Cooling water for the rear side of a dicing blade. Datum: the blade's axis and its rear seating face; x to the right, s rearward.

- The blade is 55.56 across and sits on a 49 mm flange that reaches to s 5.
- Water comes from a block to the right: a 4.1 mm socket, 7 mm deep, opening downward 12 mm below the axis, at x 35, s 8.5. The joint is brazed.
- About 0.5 L/min of pure water, to be spread along the blade's lower part, from x -8 to 20. The block gets 2 L/min at most, and also feeds a like nozzle in front of the blade and an open tube of 3 mm bore at its edge.
- The work passes underneath; stay less than 24 mm below the axis.
- A guard plate stands at s 12.
- The block swings away with the guard, so nothing may hook round the blade.
- 120 a year.

Room is tight between work, flange and guard plate, so the nozzle is a bare 4 mm tube with a 0.5 mm wall, in 304 for the pure water.

It drops from the socket and turns level at 20.5 mm below the axis, with its underside at 22.5. The 8 mm bend begins 0.5 mm below the block, so the socket holds straight tube. The level run ends at x -20. There the tube is pressed shut to 1 mm high and 6 wide, which needs no plug and still clears the guard plate by 0.5 mm.

Five 1 mm holes, 7 mm apart, face the blade. Together they open 3.9 mm² against the bore's 7.1, so the flow shares out, at about 2 m/s. Four jets strike the flange, which slings their water out to the cutting edge. The fifth passes just outside the rim.

The model, in build123d:

```python
"""Rear nozzle. The origin lies level with the blade's axis, at x 35, s 8.5; x runs to the right, y rearward and z up."""

from build123d import *

LEFT = (-1, 0, 0)
CUT = Mode.SUBTRACT
JET_D = 1
NOZZLE_X = 35
NOZZLE_Z = -20.5
NOZZLE_D = 4
NOZZLE_WALL = 0.5
NOZZLE_L = 55
NOZZLE_FLAT = 3


def across(axis, at):
    return {"x": Plane.YZ.offset(at), "y": Plane.XZ.offset(-at), "z": Plane.XY.offset(at)}[axis]


def bores(axis, ends, d, spots=((0, 0),)):
    with Locations(across(axis, sum(ends) / 2)):
        with Locations(*spots):
            Cylinder(d / 2, max(ends) - min(ends), mode=CUT)


def piped(path, d, bore):
    """A tube swept along a path."""
    with BuildSketch(Plane(path @ 0, z_dir=path % 0)) as section:
        Circle(d / 2)
        Circle(bore / 2, mode=CUT)
    sweep(section.sketch, path)


def route(points, r):
    with BuildLine() as line:
        FilletPolyline(*points, radius=r)
    return line.wire()


SIDE_NOZZLE_PATH = [(0, 0, -5), (0, 0, NOZZLE_Z), (-NOZZLE_L, 0, NOZZLE_Z)]
NOZZLE_JETS = [-NOZZLE_X - 8 + 7 * k for k in range(5)]
s = 1

flat_x = NOZZLE_FLAT - NOZZLE_L
round_x, bore = flat_x + 1.2 * NOZZLE_D, NOZZLE_D - 2 * NOZZLE_WALL

def oval(x, wide, high):
    with BuildSketch(across("x", x), mode=Mode.PRIVATE) as section:
        with Locations((0, NOZZLE_Z)):
            Ellipse(wide / 2, high / 2)
    return section.sketch.face()

with BuildPart() as nozzle:
    piped(route([*SIDE_NOZZLE_PATH[:2], (round_x, 0, NOZZLE_Z)], 2 * NOZZLE_D), NOZZLE_D, bore)
    loft([oval(round_x, NOZZLE_D - 0.1, NOZZLE_D - 0.2), oval(flat_x, 6, 2 * NOZZLE_WALL)])  # the end is pressed shut
    extrude(oval(flat_x, 6, 2 * NOZZLE_WALL), NOZZLE_FLAT, dir=LEFT)
    loft([oval(round_x, bore + 0.2, bore + 0.1), oval(flat_x + 0.2, 4.5, 0.1)], mode=CUT)
    bores("y", (0, -s * NOZZLE_D), JET_D, [(x, NOZZLE_Z) for x in NOZZLE_JETS])  # jets toward the blade

result = nozzle.part
```
